A servo motor lies beside a ball screw and drives it by a toothed belt. This plate carries the motor and lets the belt be tensioned.
- Datum: the screw's axis, on the bearing cap's flat outer face. The plate lies on that face.
- Motor axis: y −55. It has a 60 mm square flange, a 50 mm pilot 3 mm long, and clearance holes for M5 on a 70 mm circle. Its body lies on the cap's side of the plate, its shaft points away.
- Four M5 screws come out of the cap at y ±13, z ±27.
- The screw's lock nut, 24 mm across, turns within the plate's thickness.
- A jack screw pushes on the edge at y 23.
- Adjustment: 1.5 mm each way along y.
- Bed 34 mm below the axis, carriage 38 mm above.
- Motor 1.9 kg and 140 mm long, belt pull up to 200 N.
- 300 needed yearly, in a dusty, sometimes damp housing.

Belt tension needs one straight movement, so every opening around the screw is a slot along y. The four for the M5 screws are 5.5 mm wide and allow 1.5 mm each way. The eye over the lock nut is 28 mm high and 31 mm long, which keeps 2 mm of air round the nut wherever the plate stands.

The plate is 8 mm steel, 108 x 66 mm. The motor's screws come from its own side, so the plate is tapped through and needs no nuts next to the belt. Eight millimetres give ten turns of M5. The bore is 50.05 mm for the motor's pilot, which centres the motor. 14.5 mm of steel remain between eye and bore.

Ordinary S235 is strong enough for a 200 N belt pull. I mill it from flat bar, with face, pilot and threads in one set-up, and zinc-plate it against damp.

CAD program (CadQuery, mm):

```python
"""Motor plate."""

import cadquery as cq

FIXED_W = 46
CAP_H = 66
TEETH = 24
BELT_PITCH = 5
BELT_TEETH = 46
CENTRES = (BELT_TEETH - TEETH) * BELT_PITCH / 2
MOTOR_W = 60
MOTOR_PILOT = 50
MOTOR_PCD = 70
MOTOR_PLATE_T, ADJUST, PLATE_EYE_D = 8, 1.5, 28
PLATE_SCREWS = [(sy * 13, sz * 27) for sy in (-1, 1) for sz in (-1, 1)]
CLEARANCE = {2.5: 2.9, 3: 3.4, 4: 4.5, 5: 5.5, 6: 6.6, 10: 11}
BORE_LEAD = 0.5

y0, y1 = -CENTRES - MOTOR_W / 2, FIXED_W / 2
pilot_d = MOTOR_PILOT + 0.05

plate = (
    cq.Workplane("YZ")
    .moveTo((y0 + y1) / 2, 0)
    .rect(y1 - y0, CAP_H)
    .extrude(MOTOR_PLATE_T)
    .edges("|X")
    .fillet(3)
)

# slots for the eye and the plate screws
plate = (
    plate.copyWorkplane(cq.Workplane("YZ"))
    .slot2D(2 * ADJUST + PLATE_EYE_D, PLATE_EYE_D)
    .pushPoints(PLATE_SCREWS)
    .slot2D(2 * ADJUST + CLEARANCE[5], CLEARANCE[5])
    .cutThruAll()
)

# pilot and motor screws, with their lead-ins on the x = 0 face
motor_face = cq.Workplane("ZY", origin=(0, -CENTRES, 0))
plate = (
    plate.copyWorkplane(motor_face)
    .pushPoints([(0, 0)])
    .cskHole(pilot_d, pilot_d + 2 * BORE_LEAD, 90)
)
plate = (
    plate.copyWorkplane(motor_face)
    .polarArray(MOTOR_PCD / 2, 45, 360, 4)
    .cskHole(5, 5 + 0.6, 90)
)

result = plate
```
